The mains cord of a public touch table should run down a leg without dangling. Design what holds it there.

The cord is 6.5 mm across. It leaves a connector whose lower end is 740 mm above the floor and about 120 mm forward of the leg, and at the bottom it passes under a crossbar. The leg's inner face is flat, upright and powder coated, 50 mm wide with 2 mm corner radii. The crossbar butts on the rear 30 mm of that face and reaches 62 mm above the floor.

Staff must be able to press the cord in by hand along the whole run and pull it out again to change it; a passing foot shouldn't free it. No holes in the leg, please. The yearly number is 600.

With one section all the way down, this is an extrusion: PVC with an even 1 mm wall, sawn to 580 mm. The back, flat over 13 mm between its rounded corners, gives double-sided tape a long strip to hold on the leg without holes.

The open side has two lips that turn inward at 25 degrees. They narrow from a rounded mouth of about 12 mm to a throat of 5.6 mm. The 6.5 mm cord finds its own way in, springs the lips apart and snaps behind them, where there is 6.8 mm of depth for it. Pulling it out means forcing the throat open again.

Mounted 65 mm above the floor, the duct clears the crossbar by 3 mm. Its middle goes 29 mm from the leg's rear edge: a cord lying against the duct's front wall then starts 30.5 mm from that edge, and drops just in front of the 30 mm crossbar. Its top is then at 645 mm, which leaves the cord 95 mm of height to bend over from the connector.

The model, in OpenSCAD:

```openscad
// Cable duct, upright: z = 0 is its lower end, 65 mm above the floor, and its taped back faces +Y.

$fn = 96;

DUCT_W = 18;
DUCT_H = 12;
DUCT_R = 2.5;
DUCT_SLIT = 5.5;
// the lips turn inward as a lead-in
DUCT_WALL = 1;
DUCT_L = 580;
DUCT_LIP = 3.5;
DUCT_FLARE = 25;

side = (DUCT_W - DUCT_WALL) / 2;
back = (DUCT_H - DUCT_WALL) / 2;
throat = (DUCT_SLIT + DUCT_WALL) / 2;

function reversed(list) = [for (i = [len(list) - 1 : -1 : 0]) list[i]];

// Corners of the wall's centre line moved outward by d, from lip end to lip end.
function wall_line(d) =
    let (half = [
        [side + d, back + d],
        [side + d, -back - d],
        [throat + DUCT_LIP * tan(DUCT_FLARE) - d * tan(45 - DUCT_FLARE / 2), -back - d],
        [throat - d * cos(DUCT_FLARE), DUCT_LIP - back - d * sin(DUCT_FLARE)]
    ])
    concat([for (p = reversed(half)) [-p[0], p[1]]], half);

// Arc that rounds the corner p of a clockwise line, coming from a and going to b.
function corner_arc(a, p, b, radius) =
    let (
        u = (a - p) / norm(a - p),
        v = (b - p) / norm(b - p),
        centre = p + (u + v) * radius / abs(cross(u, v)),
        start = atan2(-u[0], u[1]),
        turn = 180 - acos(u * v),
        steps = ceil($fn * turn / 360)
    )
    [for (i = [0 : steps])
        let (angle = start - turn * i / steps)
        centre + radius * [cos(angle), sin(angle)]];

// Round the corners of a line, leaving its ends sharp.
function round_corners(line, radius) = concat(
    [line[0]],
    [for (i = [1 : len(line) - 2])
        each corner_arc(line[i - 1], line[i], line[i + 1], radius)],
    [line[len(line) - 1]]
);

outer = round_corners(wall_line(DUCT_WALL / 2), DUCT_R);
inner = round_corners(wall_line(-DUCT_WALL / 2), DUCT_R - DUCT_WALL);

module duct() {
    linear_extrude(height = DUCT_L)
        polygon(concat(outer, reversed(inner)));
}

duct();
```
